- Front shell of a 60 A three-phase plug. It enters the outlet, holds the contact carrier and closes the plug's front joint. 10,000 a year.
- Datum: mouth plane z = 0, z toward the cable; 90° is up.
- Outlet: shroud 68.5 mm outside and 62.8 mm inside at the mouth, 66 mm deep. Key at 270°, 7.6 mm wide, out to 41 mm from the axis, 15.5 mm long.
- Carrier, loaded from behind: front disc 61.1 mm across, z = 66 to 69; rim 70 mm across, bearing forward at z = 69. A notch at 90°, 3.15 mm wide and 2.15 mm deep, must set its angle.
- Plug body: 77.6 mm spigot from z = 83 to 71.4; flange seats at z = 83. It squeezes a 71 × 3 mm O-ring to 2.4 mm.
- Three 2.9 mm tapping screws enter 12 mm from z = 83: at 30° and 150° on 42 mm radius, at 270° on 44.7 mm.
- Withdrawal pulls the carrier forward with 275 N. Splashes and knocks.

The shell has to insulate, take knocks and hold screws, so I mould it in blue PA6-GF30 V0. It is a straight pull, with one slide from below for the key.

The key would be a solid lump 7.6 mm thick, so the slide cores it with a 3.4 mm slot and leaves 2.1 mm walls. Draft on both faces thickens the shroud from 2.85 mm at the mouth to 4.2 mm at the root. It also brings the outside to 69.9 mm there, which needs a gauge check.

The end of that root is the carrier's ledge at z = 69, and a tooth 3 mm wide and 2 mm high on it sets the angle. The same floor carries the O-ring, 2.4 mm from the spigot's end.

The collar is 90 mm across, with a local boss for the lowest screw. Each screw takes 275 / 3 = 92 N over π × 2.9 × 12 = 109 mm² of thread, under 1 MPa.

The model, in CadQuery:

```python
"""Front housing."""

from math import cos, radians, sin, tan
import cadquery as cq

DRAFT = 0.6
SPLIT_DRAFT = 1.5
WALL = 3
PLATE = 2.5
SCREW_PILOT = 2.5
SHROUD_D, SHROUD_BORE, SHROUD_L = 68.5, 62.8, 66
KEY_W, KEY_TOP, KEY_L = 7.6, 41, 15.5
COLLAR_D, COLLAR_L = 90, 17
FLOOR_Z, JOINT_Z = SHROUD_L + WALL, SHROUD_L + COLLAR_L
SPIGOT_D = 77.6
JOINT_BOSS = 7
JOINT_SCREWS = {30: 42, 150: 42, 270: 44.7}  # degrees: radius; uneven, so that the body goes on one way only
TOOTH_W, TOOTH_H, TOOTH_R = 3, 2, 33.2  # a tooth of the housing sets the earth's clock position


def lean(length, angle=DRAFT):
    return length * tan(radians(angle))


def spin(points):
    """Revolves an outline of (r, z) or (r, z, corner radius) about z."""
    corners = [p[:2] for p in points]
    half = cq.Sketch().polygon(corners + corners[:1])
    for r, z, radius in (p for p in points if len(p) > 2):
        half = half.reset().vertices(cq.selectors.NearestToPointSelector((r, z, 0))).fillet(radius)
    return cq.Workplane("XZ").placeSketch(half.reset()).revolve(360, (0, 0, 0), (0, 1, 0))


def peg(d, root, tip, points=((0, 0),)):
    """Drafted bosses or core pins along z, d across at their root."""
    height = abs(tip - root)
    way = 1 if tip > root else -1
    cone = cq.Solid.makeCone(d / 2, d / 2 - lean(height), height, dir=cq.Vector(0, 0, way))
    return (
        cq.Workplane("XY", origin=(0, 0, root))
        .pushPoints(list(points))
        .eachpoint(lambda loc: cone.moved(loc), True)
    )


def joint_screws(inward=0):
    return [
        ((radius - inward) * cos(radians(angle)), (radius - inward) * sin(radians(angle)))
        for angle, radius in JOINT_SCREWS.items()
    ]


throat, collar, seat, rim = SHROUD_BORE / 2 - lean(SHROUD_L), COLLAR_D / 2, SPIGOT_D / 2 + 0.1, FLOOR_Z + 5

key = (
    cq.Workplane("XY")
    .moveTo(-KEY_W / 2, KEY_W / 2 - KEY_TOP)
    .threePointArc((0, -KEY_TOP), (KEY_W / 2, KEY_W / 2 - KEY_TOP))
    .lineTo(KEY_W / 2 + 0.2, -32)
    .lineTo(-KEY_W / 2 - 0.2, -32)
    .close()
    .extrude(KEY_L)
)
key_core = (  # cored from below
    cq.Workplane(cq.Plane(origin=(0, -KEY_TOP, 0), xDir=(-1, 0, 0), normal=(0, 1, 0)))
    .center(0, KEY_L / 2)
    .slot2D(KEY_L - 2 * PLATE, 3.4, 90)
    .extrude(KEY_TOP - SHROUD_D / 2 - 0.5, taper=SPLIT_DRAFT)
)
key = key.cut(key_core)

shell = spin([
    (SHROUD_BORE / 2, 0, 0.8),
    (SHROUD_D / 2, 0, 0.6),
    (SHROUD_D / 2 + lean(SHROUD_L), SHROUD_L, 0.6),
    (collar - lean(COLLAR_L), SHROUD_L, 0.4),
    (collar, JOINT_Z),
    (collar - PLATE - 0.1, JOINT_Z),
    (collar - PLATE - 0.1 - lean(COLLAR_L), FLOOR_Z),
    (seat + 1.9, FLOOR_Z),
    (seat + 1.8, rim),
    (seat - 1, rim),
    (seat - 1, FLOOR_Z),
    (throat + lean(WALL), FLOOR_Z),
    (throat, SHROUD_L),
])
tooth = cq.Workplane("XY", origin=(0, TOOTH_R, FLOOR_Z)).box(
    TOOTH_W, TOOTH_W, TOOTH_H, centered=(True, True, False)
)

housing = (
    peg(JOINT_BOSS, JOINT_Z, SHROUD_L + 0.6, joint_screws()[-1:])
    .cut(peg(2 * (collar - PLATE), JOINT_Z, SHROUD_L))
    .union(shell)
    .union(key)
    .union(peg(JOINT_BOSS - 0.6, FLOOR_Z, JOINT_Z, joint_screws(inward=1)))
    .cut(peg(SCREW_PILOT, JOINT_Z, FLOOR_Z, joint_screws()))
    .cut(peg(2 * (seat + lean(COLLAR_L - WALL)), JOINT_Z, FLOOR_Z))  # takes the body's spigot and the gasket
    .union(tooth)
)

result = housing
```
